A cleaning robot's round cloths need a carrier that users push onto its wheel at any angle and pull off by hand. Two a robot, 200,000 a year. Heights are from the glass, radii from the wheel's axis, in mm.

- Wheel: the rim's lower edge is at z 5.7, outer radius 52, inner radius 50, the outer corner of that edge bevelled 0.6 in over 1 of height. Inside it stand 40 equal ribs, 2.3 wide, reaching in to radius 48.2, pointed below and full from z 7.7. Further in, a web ends at radius 40.5, top at z 14.5. An open gap follows, out to radius 44, crossed by five 2.3 wide spokes in line with ribs.
- Cloth: 4 thick, inner radius 66 when free. Its elastic mouth, radius 54.2, closes above the carrier at about z 13.
- Chassis: z 18.5.

The wheel presses down with 29 N and turns with up to 1.8 N m. Air must not leak between rim and carrier, and the cloth must not slip round. Everything gets wet.

ABS suits a snap fit that is used wet, and the volume pays for a mould.

The outer radius is 67.4 mm, which stretches the 66 mm cloth by 2 %. Thirty pips under the ring bed into the cloth and take it round.

The wheel's rim stands on a flat ledge at z 5.7. The 29 N closes this joint, and keys and clips all stand inside the rim, so no slit lets air by. A flared collar outside the rim guides the ring to within 1.05 mm of centre. For keys with straight outer ends that isn't enough: their tips would have only 0.54 mm to the rim's inside, and could land on its lower edge. So the outer ends of the keys are bevelled, 0.8 mm in over their top 2 mm. That gives the tips 0.54 + 0.8 = 1.34 mm, and the bevels then slide into the rim and centre the ring further.

Ten keys, 5.1 mm wide, fill gaps between the wheel's ribs. Each takes 1.8 / 0.0488 / 10 = 3.7 N at peak. Ten divides forty, so any of the forty positions fits, and pointed ends turn the ring into the nearest one.

Ten clips pass up the open gap and hook 0.6 mm over the web's edge. On a rigid base, bending that far over 8.7 mm would strain their 1.35 mm feet by 1.5 x 1.35 x 0.6 / 8.7² = 1.6 %. But the tongues that carry them, 1.7 mm thick and about 4.5 mm long, give as much again, so it is about 0.8 %, within the 1 % or so that ABS bears over and over. The barbs' 48 degree ramps let a firm pull release them.

CAD program (FreeCAD, mm):

```python
"""Pad ring. Holds the cloth taut. Its clips and keys stand inside the wheel's rim, so that no slit lets air by.
The collar's flare guides it to within about 1 mm, the keys' bevelled ends slide into the wheel's rim, and the points of keys and clips turn it into the nearest of forty seats before the barbs touch.."""

import math
import FreeCAD as App
import Part
from FreeCAD import Vector

DRAFT = 1  # degrees
PAD_T = 4
WHEEL_R = 52
LAND_R = 44
LAND_Z = 14.5
SPLINES = 40
SPLINE_R = 48.3
LEDGE_Z, LEDGE_R, KEYS, KEY_WIDE, KEY_SHOULDER, KEY_TOP = 5.7, 47.5, 10, 5.1, 9.4, 13.6  # the wheel's rim stands on the ring's ledge
KEY_BEVEL, KEY_BEVEL_HIGH = 0.8, 2  # of the keys' outer ends, so that their tips clear the rim's lower edge
CLIPS = 10
CLIP_WIDE = 3.9
CLIP_T = 1.2
CLIP_BARB = 0.6
CLIP_RAMP = 48
CLIP_TOP = 17.6
CATCH_R = 40.5
RING_R, RING_TOP, RING_ROUND, RING_COLLAR_Z, RING_RIBS = 67.4, 10.4, 1.2, 15.6, 20  # stretches the cloth by 2%
PIPS, PIP_R, PIP_HIGH = 30, 60, 0.8

ORIGIN, AXIS = Vector(0, 0, 0), Vector(0, 0, 1)


def lean(high, draft=DRAFT):
    return abs(high) * math.tan(math.radians(draft))


def polygon(points):
    """A closed wire through the points."""
    return Part.makePolygon(points + points[:1])


def polar(shape, radius, count, start=0.0):
    """Copies of a shape, moved out to the radius and spread evenly round the axis."""
    moved = shape.translated(Vector(radius, 0, 0))
    return [moved.rotated(ORIGIN, AXIS, start + i * 360 / count) for i in range(count)]


def turned(outline):
    """An outline of (radius, z), revolved."""
    return Part.Face(polygon([Vector(r, 0, z) for r, z in outline])).revolve(ORIGIN, AXIS, 360)


def peg(d, z0, z1, draft=DRAFT):
    """A round post, d across at z0, that widens toward z1."""
    return Part.makeCone(d / 2, d / 2 + lean(z1 - z0, draft), z1 - z0, Vector(0, 0, z0))


def slab(long, wide, z0, z1, draft=DRAFT):
    """A block, long x wide at z0, that widens toward z1."""
    wires = []
    for z, grow in ((z0, 0), (z1, lean(z1 - z0, draft))):
        x, y = long / 2 + grow, wide / 2 + grow
        wires.append(polygon([Vector(-x, -y, z), Vector(x, -y, z), Vector(x, y, z), Vector(-x, y, z)]))
    return Part.makeLoft(wires, True, True)


def pointed(wide, long, base, shoulder, tip):
    """A tooth along z, long in x and wide in y, whose end is a ridge."""
    flank = [(wide / 2, base), (wide / 2 - lean(shoulder - base), shoulder), (0.1, tip)]
    across = [Vector(-long, y, z) for y, z in flank] + [Vector(-long, -y, z) for y, z in reversed(flank)]
    x0, x1 = long / 2, long / 2 - lean(tip - base)
    along = [Vector(-x0, -wide, base), Vector(x0, -wide, base), Vector(x1, -wide, tip), Vector(-x1, -wide, tip)]
    tooth = Part.Face(polygon(across)).extrude(Vector(2 * long, 0, 0))
    return tooth.common(Part.Face(polygon(along)).extrude(Vector(0, 2 * wide, 0)))


def clip_face():
    """Radius and height of the corners up a clip's inner face: its foot, its neck, and the tip of its barb. The barb's ramp lies on the edge of the wheel's web."""
    rise = math.tan(math.radians(CLIP_RAMP))
    return [(CATCH_R + 0.9, PAD_T), (CATCH_R + 0.3, LAND_Z - 0.3 * rise), (CATCH_R - CLIP_BARB, LAND_Z + CLIP_BARB * rise)]


inner, outer, top = WHEEL_R + 0.7, RING_R, RING_TOP
foot, neck, tip = clip_face()
clip = turned([foot, neck, tip, (tip[0] + 0.02, tip[1] + 0.2), (neck[0] + 0.5, CLIP_TOP), (neck[0] + 1, CLIP_TOP), (foot[0] + CLIP_T, LEDGE_Z + 0.8), (foot[0] + CLIP_T + 0.8, LEDGE_Z),
               (LEDGE_R + 0.5, LEDGE_Z), (LEDGE_R + 0.5, PAD_T)])
clip = clip.rotated(ORIGIN, AXIS, 180)  # seam away from the clip
clip = clip.common(pointed(CLIP_WIDE, 14, PAD_T, LAND_Z, CLIP_TOP).translated(Vector(LAND_R, 0, 0)))

ring = turned([(0, PAD_T), (outer, PAD_T), (outer - 0.1, top), (outer - 1.5, top), (outer - 1.7, LEDGE_Z), (inner + 1.45, LEDGE_Z), (inner + 1.3, RING_COLLAR_Z),
               (inner + 0.8, RING_COLLAR_Z), (inner + 0.13, RING_COLLAR_Z - 1.5), (inner, LEDGE_Z), (0, LEDGE_Z)])
ring = ring.makeFillet(RING_ROUND, [e for e in ring.Edges if isinstance(e.Curve, Part.Circle) and abs(e.Curve.Radius - outer) < 0.01])
ring = ring.rotated(ORIGIN, AXIS, 180 / RING_RIBS)  # seam under a rib
bore = Part.makeCylinder(LEDGE_R, 10, Vector(0, 0, 0))
ring = ring.cut(bore.rotated(ORIGIN, AXIS, 180 / SPLINES))  # seam under a clip

ribs = polar(slab(outer - inner - 2, 1, top + 1.4, LEDGE_Z - 0.3), (inner + outer) / 2, RING_RIBS, 180 / RING_RIBS)
clips = polar(clip, 0, CLIPS, 180 / SPLINES)  # each lies in line with a gap between two of the wheel's ribs (the splines), and so beside its spokes
keys = polar(pointed(KEY_WIDE, 1.6, LEDGE_Z, KEY_SHOULDER, KEY_TOP), SPLINE_R + 0.5, KEYS, 180 / KEYS + 180 / SPLINES)  # each fills the gap between two splines
ring = ring.multiFuse(ribs + clips + keys)

key_r = SPLINE_R + 1.3 - lean(KEY_TOP - LEDGE_Z)  # outer end of the keys' tips, before the bevel
ring = ring.cut(turned([(key_r - 1.5 * KEY_BEVEL, KEY_TOP + KEY_BEVEL_HIGH / 2), (key_r + KEY_BEVEL / 2, KEY_TOP - 1.5 * KEY_BEVEL_HIGH),
                        (key_r + KEY_BEVEL / 2, KEY_TOP + KEY_BEVEL_HIGH / 2)]))  # a cone that meets nothing but the keys
pips = polar(peg(1.2, PAD_T - PIP_HIGH, PAD_T, 15), PIP_R, PIPS)  # bed into the cloth, and take it round
ring = ring.multiFuse(pips).removeSplitter()

result = ring
Part.show(result)
```
